At the front and rear of a wafer cassette, a cross member holds the two side plates at their distance and carries one edge of a 3 mm clear cover.

The plates' inner faces are 367.4 mm apart. Each has a groove 5 high and 7 deep, running out at the plate's end, with its lower flank 165 above the seating edge. A 3.4 hole through the groove's floor lies 6 from the plate's end and 167.5 up; a screw reaches 10.2 past that floor. The cover's underside is at 165, and its edge should enter the member by about 3, with 0.5 left for growth.

Frames pass below, up to 155.7, and another cassette may stand above 182. A hand near the cover's edge loads the member with up to 50 N. Water-washed, no grease. We need 1,200 a year.

The spacing of the plates depends here on one length, so I mill the member from 6063-T6 flat bar and let its ends bottom in the grooves: 381.4 overall. The body is 12 wide and 10 high, between 162.5 and 172.5, clear of the frames below and the cassette above.

Each end becomes a tongue 4.8 high in the 5 mm groove. It stops the bar turning, so one screw per end is enough. The body's shoulders stop 0.1 short of each plate, so only the tongue ends set the distance.

For the cover, a groove 3.5 high and 3.5 deep runs the whole length of the inner face, so the cutter never stops in the work. It leaves 1 mm of wall beside the M3 thread in each end. The threads are 12 deep, more than the 10.2 of screw that enters. The bar is anodised after tapping.

The model, in CadQuery:

```python
"""Tie bar, drawn about its own centre, 167.5 above the seating edge. x runs along it, z up; +y faces the cover."""

from math import radians, tan
import cadquery as cq

WIDTH = 391.4
SIDE_T = 12
INNER = WIDTH / 2 - SIDE_T
PLAY = 0.1
THREAD_PITCH = {3: 0.5, 4: 0.7}
CORE = {size: size - pitch for size, pitch in THREAD_PITCH.items()}
SLOT_DEPTH = 7
ROOT = INNER + SLOT_DEPTH
TOP_GROOVE = (165, 170)
TIE_W, TIE_H = 12, 10
TIE_Z = sum(TOP_GROOVE) / 2
TONGUE_T = TOP_GROOVE[1] - TOP_GROOVE[0] - 2 * PLAY
TIE_TAP = (3, 12, 14)  # thread, its depth, drilled depth
TIE_GROOVE_H, TIE_GROOVE_DEPTH = 3.5, 3.5  # carries the top cover's front or rear edge
TIE_GROOVE = (TOP_GROOVE[0] - TIE_Z, TOP_GROOVE[0] - TIE_Z + TIE_GROOVE_H)


def blind_thread(size, thread_depth, drill_depth, point=118):
    """A blind hole that ends in the point of its drill."""
    core_r = CORE[size] / 2
    return (
        cq.Workplane("XY")
        .polyline([
            (ROOT, 0),
            (ROOT, size / 2),
            (ROOT - thread_depth, size / 2),
            (ROOT - thread_depth, core_r),
            (ROOT - drill_depth, core_r),
            (ROOT - drill_depth - core_r / tan(radians(point / 2)), 0),
        ])
        .close()
        .revolve(360, (0, 0, 0), (1, 0, 0))
    )


groove = (
    cq.Workplane("XY")
    .box(2 * ROOT, TIE_GROOVE_DEPTH, TIE_GROOVE[1] - TIE_GROOVE[0])
    .translate((0, (TIE_W - TIE_GROOVE_DEPTH) / 2, sum(TIE_GROOVE) / 2))
)
tap = blind_thread(*TIE_TAP)

result = (
    cq.Workplane("XY")
    .box(2 * (INNER - PLAY), TIE_W, TIE_H)
    .union(cq.Workplane("XY").box(2 * ROOT, TIE_W, TONGUE_T))
    .cut(groove)
    .cut(tap)
    .cut(tap.mirror("YZ"))
)
```
